The user sets a microscope lamp's brightness with this knob, which sits on a potentiometer at the side of the frame. Heights are from the frame face under the potentiometer's nut.
- Shaft: 6 mm diameter, ending at 16 mm. From 6 mm up it has a flat, 1.5 mm from the axis.
- Nut: 10 mm across flats, up to 2.5 mm. The threaded bush, 7 mm diameter, ends at 3 mm. The knob must turn clear of both.
- Turning takes about 10 N mm over 300°, with two fingers.
- A careless 10 N push at the rim, with the potentiometer at its end stop, does no damage.
- The knob must not pull off in use, but service staff must be able to remove it.
- 1,000 a year, at 5 to 40 °C.

A small grip in this number is a simple ABS moulding. The skirt is 19 mm across at its foot and 16.5 mm near the top, with 24 shallow flutes for the fingers. It is hollow, with a wall of about 1.8 mm, so that the skirt hardly sinks. Only the rib for the set screw is thicker, at 4.4 mm: it may leave a shallow sink mark on the skirt round the screw's hole, which harms neither grip nor fit. The slopes let it leave the mould without side cores.

The skirt starts 4 mm above the frame, 1.5 mm over the nut. The hub starts at 7 mm, where the shaft already has its flat. Its D-shaped bore drives on that flat: 10 N x 9.5 mm = 95 N mm, or 95/2.6 = 37 N at the flat's edge. The bore tapers by 0.55° for draft and ends 1 mm beyond the shaft.

A rib 4.4 mm wide joins hub and skirt on the side of the flat. A hole through it is tapped M2 for a set screw, which presses on the flat, takes up the bore's play and can be undone.

The part in build123d (millimetres):

```python
"""Dimmer knob. The shaft's axis is z; z = 0 is the skirt's foot, 4 mm above the frame face."""

from build123d import *

CUT = Mode.SUBTRACT
UP = Rot(0, 0, 0)
FRONT = Rot(90, 0, 0)


def sunk(places, depth):
    return [p * Pos(0, 0, -depth) for p in places]


DIMMER_LOCK = Pos(0, -9, 7.5) * FRONT


def turned(*profile, at=UP, mode=Mode.ADD):
    """A revolved outline of (d, z), or (d, z, corner radius)."""
    with BuildSketch(Plane(at * Plane.XZ.location)) as outline:
        Polygon(*[(d / 2, z) for d, z, *_ in profile], align=None)
        for d, z, r in (corner for corner in profile if len(corner) == 3):
            fillet(outline.vertices().sort_by_distance((d / 2, z))[0], r)
    revolve(outline.sketch, Axis.Z.located(at), mode=mode)


def prism(corners, z0, z1, r=0, at=UP, mode=Mode.ADD, taper=0):
    with BuildSketch(Plane(at).offset(z0)) as outline:
        Polygon(*corners, align=None)
        if r:
            fillet(outline.vertices(), r)
    extrude(outline.sketch, z1 - z0, dir=Plane(at).z_dir, taper=taper, mode=mode)


def holes(places, d, depth, above=0):
    with Locations(*sunk(places, (depth - above) / 2)):
        Cylinder(d / 2, depth + above, mode=CUT)


def flutes(d, count, r, deep, z0, z1, draft=1):
    """Grip grooves along a knob that narrows by its draft from z0 on."""
    with Locations(*[Rot(0, 0, (k + 0.5) * 360 / count) * Pos(d / 2 + r - deep, 0, z0) * Rot(0, -draft, 0) * Pos(0, 0, (z1 - z0) / 2) for k in range(count)]):
        Cylinder(r, z1 - z0 + 1, mode=CUT)


def dimmer_knob_body():
    with BuildPart() as knob:
        turned((0, 3), (9, 3), (9.4, 13, 0.6), (13, 13, 0.6), (15.4, 0), (19, 0), (16.5, 14), (14.5, 15), (10, 15), (9.5, 14.6), (0, 14.6))
        prism([(-2.2, -7.7), (2.2, -7.7), (2.2, -3), (-2.2, -3)], 13.2, 3.5, taper=1)
        flutes(19, 24, 0.7, 0.3, 0, 14, 5.1)
        with BuildSketch():
            Circle(3.22)
            with Locations((0, -3.72)):
                Rectangle(8, 4, mode=CUT)
        extrude(amount=13, taper=0.55, mode=CUT)
    return knob.part


with BuildPart() as knob:
    add(dimmer_knob_body())
    holes([DIMMER_LOCK], 2, 8)

result = knob.part
```
